- Purpose: carries the lower eye of a coil-over damper on a robot's swing arm.
- Datum: the arm's outer face. The arm is steel plate 9.53 mm thick and can take a hole up to 23 mm. Nothing may stand out of the outer face.
- The damper's eye has a 12 mm bore and is 24.8 mm wide. Its middle lies 48 mm inboard of the datum.
- The eye rocks on the stud and must come off inboard for service.
- Load: 3,500 N across the stud, at the eye's middle, in a kerb strike.
- Wet and dirty, beside a wheel.
- 60 a year.

The eye's bore allows only a 12 mm pin, but the load acts 38.5 mm from the arm's inner face. A 12 mm pin over that whole length would see 3,500 x 38.5 = 135 N m, or 800 MPa. So the stud is stepped. A 22.2 mm boss, 35.5 mm long, reaches from the arm's outer face to the eye and carries that moment at 125 MPa. Only the last 25 mm are turned down to 11.96 mm. There the moment is 44 N m and the stress 260 MPa, which S355 bears and mild steel doesn't.

The boss goes right through the plate and is welded flush with the outer face. The pin is 0.2 mm longer than the eye is wide, so the washer tightens on the pin and leaves the eye free to rock. An M6 thread, 13 mm deep in its end, holds a screw and washer that keep the eye on. Its drilling stops short of the pin's root, where the stress is highest.

The part in FreeCAD (millimetres):

```python
"""Damper stud. z = 0 is the shoulder between boss and pin, and z points inboard; the arm's outer face is at z = -35.5."""

import FreeCAD as App
import Part
from FreeCAD import Vector

BAR = 22.225
PITCH = {3: 0.5, 4: 0.7, 5: 0.8, 6: 1, 8: 1.25, 12: 1.75}
CORE = {3: 2.5, 4: 3.3, 5: 4.2, 6: 5, 8: 6.8, 12: 10.2}
ARM_Y = 300
DAMPER_Y = 252
EYE_W = 25
DAMPER_PIN = 12
DAMPER_STUD_L = ARM_Y - DAMPER_Y - EYE_W / 2
CHAMFER = 0.5


def rod(d, z0, z1):
    """A cylinder along z between two faces."""
    return Part.makeCylinder(d / 2, abs(z1 - z0), Vector(0, 0, min(z0, z1)))


def turned(*profile):
    """A profile (radius, z) revolved about z."""
    points = [Vector(r, 0, z) for r, z in profile]
    face = Part.Face(Part.makePolygon(points + points[:1]))
    return face.revolve(Vector(0, 0, 0), Vector(0, 0, 1), 360)


def drilled(d, depth):
    """A blind hole down z that ends in the drill's point."""
    return turned((0, 0), (d / 2, 0), (d / 2, -depth), (0, -depth - 0.3 * d))


def tapped(d, depth):
    """A blind thread down z, drilled three pitches deeper."""
    return rod(d, 0, -depth).fuse(drilled(CORE[d], depth + 3 * PITCH[d])).removeSplitter()


def stud_profile(length):
    pin = DAMPER_PIN / 2 - 0.02
    return (
        (0, -length),
        (BAR / 2 - CHAMFER, -length),
        (BAR / 2, -length + CHAMFER),
        (BAR / 2, -CHAMFER),
        (BAR / 2 - CHAMFER, 0),
        (pin, 0),
        (pin, EYE_W - CHAMFER),
        (pin - CHAMFER, EYE_W),
        (0, EYE_W),
    )


length = DAMPER_STUD_L

boss = turned(*stud_profile(length))
boss = boss.cut(tapped(6, 13).translated(Vector(0, 0, EYE_W)))

result = boss.removeSplitter()
Part.show(result)
```
